Each of a robot's two rubber tracks runs over a driven wheel and this free one. Take the middle of the wheel, on its axis, as datum.

- Belt: 18 mm wide, 48 inner teeth at 5 mm pitch, each 2.65 mm wide at the root, 1.8 at the tip and 1.2 high. Its cords run 0.4 mm outside the land between the teeth.
- The driven wheel has 22 teeth, 65 mm away. Both runs of the belt are parallel.
- Fixed steel pin, 4 mm, between two housing bosses, 8 mm across, whose ends stand at ±6.2 mm.
- Housing walls at ±11 mm.
- One side takes a snap-on cover with a 37.5 mm flange, a 28 mm spigot, 2.8 mm deep, and a 24 mm opening for the housing boss. Its three hooks, 5 mm wide, lie at 11.9 to 13.1 mm radius, with barbs pointing inward. They catch 10.4 mm from the cover's seat.
- Load: 46 N in each belt run at worst, and 42 N from the glass. 60 rpm.
- Water spray; no greasing in service.
- 100,000 a year.

Parallel runs mean the same tooth count as the driven wheel, so 22 grooves. The cord line is then at 17.5 mm radius and the land at 17.1 mm. The grooves are 3.2 mm wide and 1.5 mm deep, so the belt's teeth enter freely.

Acetal runs on the steel pin without grease or bush. The worst load is √(92² + 42²) = 101 N; over a bore 12 mm long on the 4 mm pin that is 2.1 MPa, at only 13 mm/s. The bore is 4.2 mm, and the hub leaves 0.2 mm to each housing boss.

A wheel with two flanges would trap the mould, so only one, 37.5 mm across, is moulded on. The cover brings the other. Rim and hub are joined by a 2 mm web in the middle, which leaves hollows for the housing bosses and keeps the walls even. Three windows in the web let the hooks through, and they catch on its far face with 0.2 mm of play.

With its flange the wheel ends 10.4 mm from the middle, 0.6 mm short of the wall.

The model, in build123d:

```python
"""Idler."""

from functools import cache
from math import radians, tan
from build123d import *

WALL = 2.0
DRAFT, SLIM = 1.0, 0.6  # degrees on walls, and on ribs, bosses and bores
LEAD_IN = 0.3
FLANGE_T = 1.2
WHEEL_TEETH = 22
WHEEL_R = 17.1
WHEEL_GROOVE = (3.2, 2.0, 1.5)
WHEEL_W, WHEEL_FLANGE_D, WHEEL_BORE, COVER_SEAT, COVER_SEAT_L = 18.4, 37.5, 27.6, 28.2, 3.0
HOOK_R = 11.9
HOOK_W = 5.0
IDLER_HUB = 8.4
IDLER_HUB_L = 12.0
IDLER_PIN_D = 4.0


def lean(height, draft=DRAFT):
    return abs(height) * tan(radians(draft))


def rounded(width, height, radius=0, at=(0, 0), grow=0):
    with BuildSketch() as sketch:
        with Locations(at):
            if radius:
                RectangleRounded(width + 2 * grow, height + 2 * grow, radius + grow)
            else:
                Rectangle(width + 2 * grow, height + 2 * grow)
    return sketch.sketch


def span(x0, x1, y0, y1, radius=0, grow=0):
    return rounded(abs(x1 - x0), abs(y1 - y0), radius, ((x0 + x1) / 2, (y0 + y1) / 2), grow)


def discs(diameter, *points):
    with BuildSketch() as sketch:
        with Locations(*points):
            Circle(diameter / 2)
    return sketch.sketch


def polygon(points, plane=Plane.XY):
    with BuildSketch(plane) as sketch:
        with BuildLine():
            Polyline(*points, close=True)
        make_face()
    return sketch.sketch


def prism(sketch, z0, z1, draft=0, mode=Mode.ADD):
    """Extrudes a sketch from z0 to z1; its walls lean in by the draft on the way."""
    solids = [Solid.extrude(face.moved(Location((0, 0, z0))), (0, 0, z1 - z0)) for face in sketch.faces()]
    if draft:
        neutral = Plane((0, 0, z0), z_dir=(0, 0, z1 - z0))
        solids = [solid.draft([face for face in solid.faces() if abs(face.normal_at().Z) < 0.5], neutral, draft) for solid in solids]
    add(solids, mode=mode)


def turned(profile, *points, mode=Mode.ADD):
    """Revolves a profile of (radius, z) about an upright axis through each point."""
    solid = revolve(polygon(profile, Plane.XZ), Axis.Z, mode=Mode.PRIVATE)
    with Locations(*(points or [(0, 0)])):
        add(solid, mode=mode)


def boss(points, z0, z1, diameter, draft=SLIM, mode=Mode.ADD):
    """A drafted boss, or a cored hole: it has the diameter at z1 and is wider at z0."""
    turned([(0, z0), (diameter / 2 + lean(z1 - z0, draft), z0), (diameter / 2, z1), (0, z1)], *points, mode=mode)


def bore(points, z0, z1, diameter, lead=0):
    """A straight hole from its mouth at z0, with a lead-in chamfer."""
    r = diameter / 2
    mouth = [(r + lead, z0), (r, z0 + (lead if z1 > z0 else -lead))] if lead else [(r, z0)]
    turned([(0, z0), *mouth, (r, z1), (0, z1)], *points, mode=Mode.SUBTRACT)


def belt_tooth(land, tip, depth, y):
    """A tooth, or the groove for one, that points from a land at y toward the wheel's centre."""
    return polygon([(-land / 2, y + 0.3), (-land / 2, y), (-tip / 2, y - depth), (tip / 2, y - depth), (land / 2, y), (land / 2, y + 0.3)])


def hook_rays(width):
    return Sketch() + [Rot(0, 0, 120 * k) * span(HOOK_R / 2, WHEEL_R, -width / 2, width / 2) for k in range(3)]


def wheel_rim():
    """Toothed rim, one flange, web, and the seat and windows for the cover. The drafted rim has its size in the middle;
    drive wheel and idler face opposite ways, so that both edges of the belt are equally taut."""
    half, widest = WHEEL_W / 2, WHEEL_R + lean(WHEEL_W / 2, SLIM)
    grooves = [Rot(0, 0, 360 * k / WHEEL_TEETH) * belt_tooth(*WHEEL_GROOVE, widest) for k in range(WHEEL_TEETH)]
    prism(discs(2 * widest, (0, 0)) - grooves, half, -half, SLIM)
    turned([(0, half), (WHEEL_FLANGE_D / 2, half), (WHEEL_FLANGE_D / 2, half + FLANGE_T - 0.4), (WHEEL_FLANGE_D / 2 - 0.4, half + FLANGE_T), (0, half + FLANGE_T)])
    boss([(0, 0)], half + FLANGE_T, WALL / 2, WHEEL_BORE, mode=Mode.SUBTRACT)
    boss([(0, 0)], -half, -WALL / 2, WHEEL_BORE, mode=Mode.SUBTRACT)
    boss([(0, 0)], -half, COVER_SEAT_L - half, COVER_SEAT, DRAFT, Mode.SUBTRACT)
    prism((discs(WHEEL_BORE - 0.1, (0, 0)) - discs(2 * HOOK_R - 0.2, (0, 0))) & hook_rays(HOOK_W + 0.3), -WALL / 2, WALL / 2, mode=Mode.SUBTRACT)


@cache
def make_idler():
    with BuildPart() as wheel:
        wheel_rim()
        for side in (1, -1):
            boss([(0, 0)], side * WALL / 2, side * IDLER_HUB_L / 2, IDLER_HUB)
        bore([(0, 0)], IDLER_HUB_L / 2, -IDLER_HUB_L / 2, IDLER_PIN_D + 0.2, LEAD_IN)
    return wheel.part


result = make_idler()
```
